In a battery holder for AA cells, one end contact has to take the current from a cell's coil spring and pass it to a soldered lead. The datum is the cell's axis on the inner face of the plastic end wall. A 2 mm tubular rivet on that axis fixes the contact; its set head is 2.8 mm across. The spring is 5.6 mm outside with 0.6 mm wire, presses with about 8 N, and gets pushed sideways whenever a cell is tilted in. It is soldered on before riveting. The holder's floor lies 7.2 mm below the axis, and its open rim is 8.3 mm above. Current is up to 1.5 A, with 3 A for moments, and 10,000 are needed a year.

Solder alone shouldn't take the sideways push on the spring. I lance four small tabs out of the sheet and stand them up inside its end coil. Their outer corners lie on a 2.2 mm radius, which is the coil's inside, and they rise 1 mm above the face. Between them there is room for the rivet's 2.8 mm head.

The contact is nickel-plated brass, 0.4 mm thick, which conducts well, solders easily and lances without cracking. A die pierces, lances and blanks it from strip.

The blank is 8 mm wide. It ends 4 mm below the axis, clear of the floor, and 6.5 mm above it, under the rim. The rivet hole is 2.1 mm. A 1.2 mm hole 5 mm above the axis takes the end of the lead, out of the spring's way. Corners are rounded to 1 mm.

The model, in FreeCAD:

```python
"""Spring terminal."""

import FreeCAD as App
import Part
from FreeCAD import Vector

CONTACT_T = 0.4
CONTACT_W = 8
TAG_L, TAG_HOLE = 5, 1.2
TERMINAL_L = CONTACT_W / 2 + TAG_L + 1.5
EYELET_HOLE = 2.1
SPRING_D = 5.6
SPRING_WIRE = 0.6
SEAT_TABS, SEAT_W, SEAT_L = 4, 1.2, 1.2  # lanced tabs stand in the spring's end coil, and take its side load
SEAT_R = round(((SPRING_D / 2 - SPRING_WIRE) ** 2 - (SEAT_W / 2) ** 2) ** 0.5 - CONTACT_T / 2, 2)


def seat_tabs(x):
    """Each tab's root, with its x pointing away from the spring's axis."""
    roots = []
    for k in range(SEAT_TABS):
        turn = App.Rotation(Vector(0, 0, 1), 360 * (k + 0.5) / SEAT_TABS)
        roots.append(App.Placement(Vector(x, 0, 0) + turn.multVec(Vector(SEAT_R, 0, 0)), turn))
    return roots


def make_terminal():
    terminal = Part.makeBox(CONTACT_W, TERMINAL_L, CONTACT_T, Vector(-CONTACT_W / 2, -CONTACT_W / 2, 0))
    corners = [e for e in terminal.Edges if e.BoundBox.ZLength > CONTACT_T / 2]
    terminal = terminal.makeFillet(1, corners)
    eyelet = Part.makeCylinder(EYELET_HOLE / 2, CONTACT_T + 2, Vector(0, 0, -1))
    # the lead's end is soldered into this hole before the terminal goes into the holder
    tag_hole = Part.makeCylinder(TAG_HOLE / 2, CONTACT_T + 2, Vector(0, TAG_L, -1))
    return terminal.cut(eyelet).cut(tag_hole)


blank = make_terminal()
x = 0

slot = Part.makeBox(SEAT_L, SEAT_W, CONTACT_T, Vector(0, -SEAT_W / 2, 0))
tab = Part.makeBox(CONTACT_T, SEAT_W, CONTACT_T / 2 + SEAT_L, Vector(-CONTACT_T / 2, -SEAT_W / 2, 0))

contact = blank
for root in seat_tabs(x):
    contact = contact.cut(slot.transformed(root.toMatrix()))
for root in seat_tabs(x):
    contact = contact.fuse(tab.transformed(root.toMatrix()))

result = contact.removeSplitter()
Part.show(result)
```
